An operator steers a robot for hours by moving a small arm, and this is the piece in the hand. Datum: the horn face of the last servo, looking down, and its vertical axis.
- That horn is 16 mm across, with four M2 screws, at most 3 mm deep, on a 12 mm circle and a centre recess 5 mm wide and 0.8 mm deep.
- The grip holds the trigger's servo, 20 × 34 × 23 mm, lying on its side. Its output axis is 15 mm forward and 23 mm down, and its horn face 12 mm to one side; the long end points back. Its M2 screws enter from the far side on a 16 × 30 mm rectangle centred 7.5 mm behind the output axis, beside a bus plug of 10 × 3.8 mm, 8 mm behind and 7.7 mm below that axis. The plug's lead comes across from the arm, and a 2.5 mm cable tie holds it on the grip, so that the plug takes no pull.
- The trigger swings 51° on that horn. A spring opens it and needs a stop and something to push against.
- 10 N down from the hand. Assembly with a straight driver.
- We make 100 a year.

Hand and servo want different shapes, so I join two. In front is a housing 44.5 × 39.5 × 27 mm for the servo. Behind it stands a round post, 23 mm across, with one prong above the hand and one below, so that it can lift and push the arm without squeezing.

The bay is open below and in front. Servo, spring and trigger slide in together, and the roof pushes on the spring's fixed leg while a rib stops the open trigger. On the trigger's side a 3 mm guard closes the bay behind the hub and over the rib; its arch leaves hub and lever open.

An 18 mm pad meets the arm's horn, centred by a spigot in the recess. Its screws go in from the empty bay through 4.2 mm counterbores that leave 3.6 mm under the heads, so a 6 mm screw enters the horn by 2.4 mm. The far wall is 4.5 mm thick and notched for the plug, and a ring channel above the notch takes the lead's tie.

It is printed in PLA, standing on the lower prong with the pad uppermost, and needs support under the housing's walls, the bay's roof and the upper prong.

CAD program (FreeCAD, mm):

```python
"""Grip. x points forward and z up; the horn face that the brief measures from lies at z = -56, its axis at x = y = 0."""

import math

import FreeCAD as App
import Part
from FreeCAD import Vector

ELBOW_OFFSET = 41.25  # between axes at the arm's elbow, for the anchors there
SERVO_W = 20
SERVO_L = 34
SERVO_D = 23
SERVO_NOSE = 9.5  # output axis to the near end
SERVO_TAIL = SERVO_L - SERVO_NOSE
SERVO_MID = SERVO_L / 2 - SERVO_NOSE  # output axis to the middle of the case
CASE_PITCH = (16, 30)
CASE_HOLES = [(i * CASE_PITCH[0] / 2, j * CASE_PITCH[1] / 2 - SERVO_MID) for j in (-1, 1) for i in (-1, 1)]
HORN_T = 3
HORN_PCD = 12
HORN_RECESS = (5, 0.8)  # over its centre screw: across, deep
HORN_FACE = SERVO_D / 2 + HORN_T
HORN_HEIGHT = SERVO_D + HORN_T
EH_PITCH = 2.5
EH_W = 3.8
EH_L = 4 * EH_PITCH
SOCKET_X = (SERVO_W - EH_W) / 2 - 0.4
SOCKET_Y = 8
PLUG_ROOM, PLUG_GAP = EH_L + 1, 1
CLEAR_D = 2.4
CLOSE_D = 2.1  # drilled, where the screws clock the grip on the arm's horn
PILOT_GAP = 0.1
HORN_PLATE = 3.6  # under the heads of the horn screws, whose ends then stay 0.6 off the case behind the 3 mm horn
FLANGE_T = 3
SEAT_GAP = 0.2
LEAD_IN = 0.5
HEAD_BORE = 4.2  # for the head of an M2 screw
SEAT_Y = 14  # outer face of the servo's seat at the arm's elbow, for the anchor there
LEAD_X = 2.5
WEB_T = 10
PLATE_T = 10
WRIST_Z = -30
GRIP_Z, GRIP_TOP, PAD_D, GRIP_CLOCK = WRIST_Z - HORN_HEIGHT, -63.5, 18, 45
HOUSING_X, HOUSING_Y, HOUSING_Z, GUARD_T = (-12.5, 32), (-21, 18.5), -90.5, 3
POST_X, POST_R, POST_Z, PRONG_W, GRIP_EDGE = -19.5, 11.5, -108, 22, 2.5
UPPER_PRONG = [(-20, GRIP_TOP), (-59, GRIP_TOP), (-58.5, -76), (-34.5, -82), (-27, -93), (-20, -93)]
PRONG_PLAN = [(-60, 11), (-20, 7.5)]  # x, half width
LOWER_PRONG = [(-22, -84), (-26, -103), (-33, -109.5), (-52, -110), (-66, -117.5), (-63.5, -123.6), (-19, -123.6), (-7.5, -113), (-6, -102), (-11, -84)]
GUARD_ARCH = [(0, HOUSING_Z), (6.5, -72), (13, -69), (19, -70.5), (29.5, -78), (HOUSING_X[1], -76)]
TRIGGER_AT = (15, 2.5, -79)  # middle of the trigger servo, on its output axis
TRIGGER_STOP = (12, 15, 1.4)  # from the trigger's axis: x from, x to, underside
LOOP_TIE_D = 6
TIE_WAY, TIE_SUNK = (3.2, 1.6), 1  # ring channel of an anchor: wide, high; its centre under the face
UP = Vector(0, 0, 1)
DOWN = Vector(0, 0, -1)
BACK = Vector(0, 1, 0)
IN = Vector(-1, 0, 0)
ANCHORS = {"base": ((-SOCKET_Y, 29.5, PLATE_T), UP, BACK),
           "link 2": ((-WEB_T / 2, SOCKET_Y, 63.5), IN, DOWN),
           "link 3": ((ELBOW_OFFSET + LEAD_X, SEAT_Y, 132.2), BACK, DOWN),
           "link 4": ((ELBOW_OFFSET - SOCKET_Y, WEB_T / 2, -40), BACK, UP),
           "grip": ((TRIGGER_AT[0] - SOCKET_Y, HOUSING_Y[1], -67.4), BACK, DOWN)}


def block(x, y, z):
    """A box between two values on each axis."""
    return Part.makeBox(x[1] - x[0], y[1] - y[0], z[1] - z[0], Vector(x[0], y[0], z[0]))


def side(y, points):
    """Points across a link at y, given by x and z."""
    return [Vector(x, y, z) for x, z in points]


def outline(points, radii=None):
    """The face inside a closed outline, with a radius for each corner."""
    corners = []
    for i, (point, radius) in enumerate(zip(points, radii or [0] * len(points))):
        if not radius:
            corners.append([point])
            continue
        before = (points[i - 1] - point).normalize()
        after = (points[(i + 1) % len(points)] - point).normalize()
        half = before.getAngle(after) / 2
        middle = (before + after).normalize() * (radius / math.sin(half) - radius)
        reach = radius / math.tan(half)
        corners.append([point + before * reach, point + middle, point + after * reach])
    edges = []
    for i, corner in enumerate(corners):
        start = corners[i - 1][-1]
        if start.distanceToPoint(corner[0]) > 1e-6:
            edges.append(Part.LineSegment(start, corner[0]).toShape())
        if len(corner) == 3:
            edges.append(Part.Arc(*corner).toShape())
    return Part.Face(Part.Wire(edges))


def horn_spigot(z):
    """The pilot that enters the recess of an XL330 horn."""
    height = HORN_RECESS[1] - PILOT_GAP
    spigot = Part.makeCylinder(HORN_RECESS[0] / 2 - PILOT_GAP, height, Vector(0, 0, z))
    return spigot.makeChamfer(0.3, [e for e in spigot.Edges if abs(e.CenterOfMass.z - z - height) < 1e-3])


def tie_channel(body):
    """The ring that leads a cable tie under the face of that body's anchor."""
    spot, face, way = ANCHORS[body]
    centre = Vector(*spot) - face * TIE_SUNK
    corner = centre + face * (LOOP_TIE_D / 2) - way * (TIE_WAY[0] / 2)
    across, along = face * TIE_WAY[1], way * TIE_WAY[0]
    section = outline([corner, corner + across, corner + across + along, corner + along])
    return section.revolve(centre, way, 360)


def at_y(edges, y):
    return [e for e in edges if abs(e.BoundBox.YMin - y) < 1e-3 and abs(e.BoundBox.YMax - y) < 1e-3]


(x0, x1), (y0, y1), (sx, sy, sz) = HOUSING_X, HOUSING_Y, TRIGGER_AT
roof, wall, ceiling = sz + SERVO_W / 2 + SEAT_GAP, sy + SERVO_D / 2, sz - SOCKET_X + EH_W / 2 + PLUG_GAP

# Housing of the trigger servo
housing = block(HOUSING_X, HOUSING_Y, (HOUSING_Z, GRIP_TOP))
housing = housing.makeFillet(1.5, [e for e in housing.Edges if e.CenterOfMass.z > HOUSING_Z + 1])

# Round post with a prong above and below the hand
post = outline(side(0, [(POST_X, POST_Z - POST_R), (POST_X - POST_R, POST_Z - POST_R), (POST_X - POST_R, GRIP_TOP), (POST_X, GRIP_TOP)]),
               [0, POST_R, GRIP_EDGE, 0])
post = post.revolve(Vector(POST_X, 0, 0), UP, 360)

throat = block((POST_X, x0 + 2), (-PRONG_W / 2, PRONG_W / 2), (HOUSING_Z - 6, GRIP_TOP))
throat = throat.makeFillet(GRIP_EDGE, [e for e in throat.Edges
                                       if abs(e.CenterOfMass.z - GRIP_TOP) < 1e-3 and abs(e.CenterOfMass.y) > 1])

upper = outline(side(-POST_R, UPPER_PRONG), [3.5 if x < -30 else 0 for x, z in UPPER_PRONG]).extrude(BACK * (2 * POST_R))
plan = outline([Vector(x, y, GRIP_TOP) for x, y in PRONG_PLAN + [(x, -y) for x, y in reversed(PRONG_PLAN)]])
upper = upper.common(plan.extrude(DOWN * 40)).removeSplitter()
upper = upper.makeFillet(GRIP_EDGE, [e for e in upper.Edges
                                     if abs(e.CenterOfMass.y) > 1 and e.CenterOfMass.x < -20.1
                                     and e.CenterOfMass.z > UPPER_PRONG[-1][1] + 0.1])

lower = outline(side(-PRONG_W / 2, LOWER_PRONG), [3] * len(LOWER_PRONG)).extrude(BACK * PRONG_W)
lower = lower.makeFillet(GRIP_EDGE, at_y(lower.Edges, -PRONG_W / 2) + at_y(lower.Edges, PRONG_W / 2))

grip = housing.fuse([post, throat, upper, lower]).removeSplitter()

# Bay for servo and trigger, open below and in front
bay = block((sx - SERVO_TAIL - SEAT_GAP, x1), (y0 + GUARD_T, wall), (HOUSING_Z, roof))
arch = outline(side(y0, GUARD_ARCH + [(x1, HOUSING_Z)]), [0, 6, 6, 6, 1.5, 0, 0]).extrude(BACK * GUARD_T)
grip = grip.cut(bay).cut(arch)

# Rib that the spring holds the open trigger's shoulder against
rib = block((sx + TRIGGER_STOP[0], sx + TRIGGER_STOP[1]), (y0 + GUARD_T, sy - HORN_FACE - LEAD_IN), (sz + TRIGGER_STOP[2], roof))
grip = grip.fuse(rib).removeSplitter()

# The far wall carries the servo and is notched for its plug
corner = outline(side(wall, [(x1, -73), (x1 - 6.5, HOUSING_Z), (x1, HOUSING_Z)])).extrude(BACK * (y1 - wall))
notch_x = EH_L / 2 + PLUG_GAP
notch = block((sx - SOCKET_Y - notch_x, sx - SOCKET_Y + notch_x), (wall, y1), (ceiling - SERVO_W, ceiling))
holes = [Part.makeCylinder(CLEAR_D / 2, y1 - wall, Vector(sx + y, wall, sz + x), BACK) for x, y in CASE_HOLES]
grip = grip.cut([corner, notch] + holes)
grip = grip.makeChamfer(0.8, [e for e in at_y(grip.Edges, y1)
                              if abs(e.CenterOfMass.x - sx + SOCKET_Y) < PLUG_ROOM / 2 + PLUG_GAP and e.CenterOfMass.z < sz])
heads = [Part.makeCylinder(HEAD_BORE / 2, y1 - wall, Vector(sx + y, wall + FLANGE_T, sz + x), BACK) for x, y in CASE_HOLES]
grip = grip.cut(heads)
grip = grip.cut(tie_channel("grip"))

# Pad on the arm's horn, screwed from inside the bay
pad = outline(side(0, [(0, GRIP_TOP), (0, GRIP_Z), (PAD_D / 2 - LEAD_IN, GRIP_Z), (PAD_D / 2, GRIP_Z - LEAD_IN),
                       (PAD_D / 2, GRIP_TOP), (PAD_D / 2 + 1.5, GRIP_TOP)]),
              [0, 0, 0, 0, 1.5, 0])
pad = pad.revolve(Vector(0, 0, 0), UP, 360)
grip = grip.fuse(pad).fuse(horn_spigot(GRIP_Z)).removeSplitter()
for i in range(4):
    angle = math.radians(GRIP_CLOCK + 90 * i)
    spot = Vector(HORN_PCD / 2 * math.cos(angle), HORN_PCD / 2 * math.sin(angle), roof)
    grip = grip.cut(Part.makeCylinder(HEAD_BORE / 2, GRIP_Z - HORN_PLATE - roof, spot))
    grip = grip.cut(Part.makeCylinder(CLOSE_D / 2, GRIP_Z - roof, spot))

result = grip.removeSplitter()
Part.show(result)
```
